Inside a lift platform 465 mm wide, this cross member supports the deck under a wheel that presses 15.4 kN at proof load while a rope plate travels through it. Taking the platform's centreline and the deck's underside as datum, the moving plate sweeps 72 mm to each side and from 1 to 91 mm down, 10 mm ropes run 90 mm out on both sides at 22 to 84 mm down, and two 5 mm deck stiffeners, 80 mm deep and welded to the deck, pass at 120 mm. On one side a 30 mm release tube passes 205 mm out and 62 mm down, and a hose bush needing a 34 mm hole sits 170 mm out and 30 mm down; a side flange begins 105 mm down, the floor comes within 139 mm, and 800 are made a year.

The rope plate runs almost against the deck, so the rib cannot close above it. It is left open at the top and joined below the plate's path.

The opening is 204 mm wide, 7 mm clear of the ropes, and reaches 108 mm down. A 12 mm strip under it ties the halves together and ends 120 mm below the deck, still 19 mm off the floor. The deck takes the compression and the strip the tension: 7.7 kN × 112 mm / 114 mm = 7.6 kN, over 12 × 6 mm, is about 105 MPa.

The rib is laser-cut from 6 mm S355, welded in and painted with the platform. It has 1 mm of play at each side wall. Slots 7 mm wide take the stiffeners, with round reliefs for their deck welds, and a 33 mm hole clears the release tube.

The model, in CadQuery:

```python
"""Tie rib. Its origin lies on the platform's centreline, 53 mm below the deck's underside; y points up."""

import cadquery as cq

DECK = 1185
SHEET_T = 5
RIB_T = 6
BEAM_H = 110
BEAM_TOP = DECK - SHEET_T
BEAM_LOW = BEAM_TOP - BEAM_H
PITCH_R = 90
SHAFT_AT = (-910, 1118)
TUBE_D = 30
PLATFORM_Y = 705
PLATFORM_W = 475
INSIDE_W, RAIL_TOP = PLATFORM_W - 2 * SHEET_T, BEAM_LOW + SHEET_T
RIB_PLAY = 1
WELD_RELIEF = 19
STIFFENER_Y = 120
STIFFENER_H = 80
WINDOW_Y, TIE_DROP, TIE_H = PITCH_R + 12, 55, 12  # the way through the ribs for ropes and rope plate
HOSE_Y = -170
HOSE_Z = 1150
HOSE_HOLE = 34
CYLINDER_Z = 1127


def plate_way(plate, t):
    """Open to the deck, and tied across below the reach of the rope plate."""
    tie = [(WINDOW_Y + 48, 10 - TIE_DROP), (WINDOW_Y + 10, -TIE_DROP - TIE_H)]
    tie_plate = cq.Workplane("XY").polyline(tie + [(-y, z) for y, z in tie[::-1]]).close().extrude(t)
    window = (
        cq.Workplane("XY")
        .center(0, (BEAM_H - TIE_DROP) / 2)
        .rect(2 * WINDOW_Y, BEAM_H + TIE_DROP)
        .extrude(t)
        .edges("|Z")
        .fillet(10)
    )
    return plate.union(tie_plate).cut(window)


t = RIB_T

y, top, low = INSIDE_W / 2 - RIB_PLAY, BEAM_TOP - CYLINDER_Z, RAIL_TOP + RIB_PLAY - CYLINDER_Z
stiffeners = [(STIFFENER_Y, top), (-STIFFENER_Y, top)]

plate = (
    cq.Workplane("XY")
    .center(0, (top + low) / 2)
    .rect(2 * y, top - low)
    .extrude(t)
    .edges("|Z")
    .chamfer(8)
)
shaft_hole = (
    cq.Workplane("XY")
    .moveTo(SHAFT_AT[0] + PLATFORM_Y, SHAFT_AT[1] - CYLINDER_Z)
    .circle((TUBE_D + 3) / 2)
    .extrude(t)
)
hose_hole = cq.Workplane("XY").moveTo(HOSE_Y, HOSE_Z - CYLINDER_Z).circle(HOSE_HOLE / 2).extrude(t)
slots = (
    cq.Workplane("XY")
    .pushPoints(stiffeners)
    .rect(SHEET_T + 2 * RIB_PLAY, 2 * (STIFFENER_H + RIB_PLAY))
    .extrude(t)
)
reliefs = cq.Workplane("XY").pushPoints(stiffeners).circle(WELD_RELIEF / 2).extrude(t)

plate = plate.cut(shaft_hole).cut(hose_hole).cut(slots).cut(reliefs)

result = plate_way(plate, t)
```
